In the welded deck frame of a flying stretcher, this member ties two aluminium rails together and bears the bed sheet between them. The rails are 70 mm high and their inner faces stand 443 mm apart. At worst an 80 kg patient's whole 800 N rests on its middle; no leg or rotor load reaches it. Measured from its middle and the frame's underside, cables pass lengthwise through 25 mm bushes at 0 and 120 mm to each side, 38 mm up, and the belly sheet is screwed on from below with M4 at 170 mm to each side. An electronics tray ends 17 mm from its centre line. It lives in a damp deck, every gram is flown, and 200 are needed a year.

This is a short beam with a light load, so I saw it from 6061 box tube, 25 x 70 mm with a 1 mm wall. It welds to the rails and is coated with the frame. The full 70 mm height puts the bed sheet flush on rails and member alike.

With 800 N in the middle the moment is 800 x 443 / 4 = 89 N m. Less the cable hole, the section has about 2,920 mm3 at its top face, which gives 30 MPa. That leaves room for four 40 mm windows through both side walls, 60 and 180 mm from the middle. They leave 15 mm of wall above and below, and the outer ones end 21 mm short of the welds.

A 1 mm wall holds no thread, so the belly's screws get 6 mm seats for rivet nuts. All holes are drilled in one jig.

CAD program (CadQuery, mm):

```python
"""Cross member."""

import cadquery as cq

RIVET_M4_D = 6
TRACK = 468
RAIL_W = 25
RAIL_H = 70
CROSS_WALL = 1
BOX_R = 2
CROSS_L = TRACK - RAIL_W
WAY_D = 25
CROSS_WAYS = (-120, 0, 120)
CROSS_WAY_Z = 38
WINDOW_D, CROSS_WINDOWS = 40, (-180, -60, 60, 180)  # windows lighten the members, clear of their welds
BELLY_SCREW_Y = 170


def member_holes(width):
    """The cables' ways, the seats of the belly's rivet nuts and the windows, in a member of that width."""
    ways = cq.Workplane("YZ").pushPoints([(y, CROSS_WAY_Z) for y in CROSS_WAYS]).circle(WAY_D / 2).extrude(width, both=True)
    seats = cq.Workplane("XY").pushPoints([(0, -BELLY_SCREW_Y), (0, BELLY_SCREW_Y)]).circle(RIVET_M4_D / 2).extrude(5)
    windows = cq.Workplane("YZ").pushPoints([(y, RAIL_H / 2) for y in CROSS_WINDOWS]).circle(WINDOW_D / 2).extrude(width, both=True)
    return ways.union(seats).union(windows)


def box_section(w, h, wall, r, length):
    outer = cq.Workplane("XY").box(w, length, h).edges("|Y").fillet(r)
    inner = cq.Workplane("XY").box(w - 2 * wall, length, h - 2 * wall).edges("|Y").fillet(r - wall)
    return outer.cut(inner)


member = (
    box_section(RAIL_W, RAIL_H, CROSS_WALL, BOX_R, CROSS_L)
    .translate((0, 0, RAIL_H / 2))
    .cut(member_holes(RAIL_W))
)

result = member
```
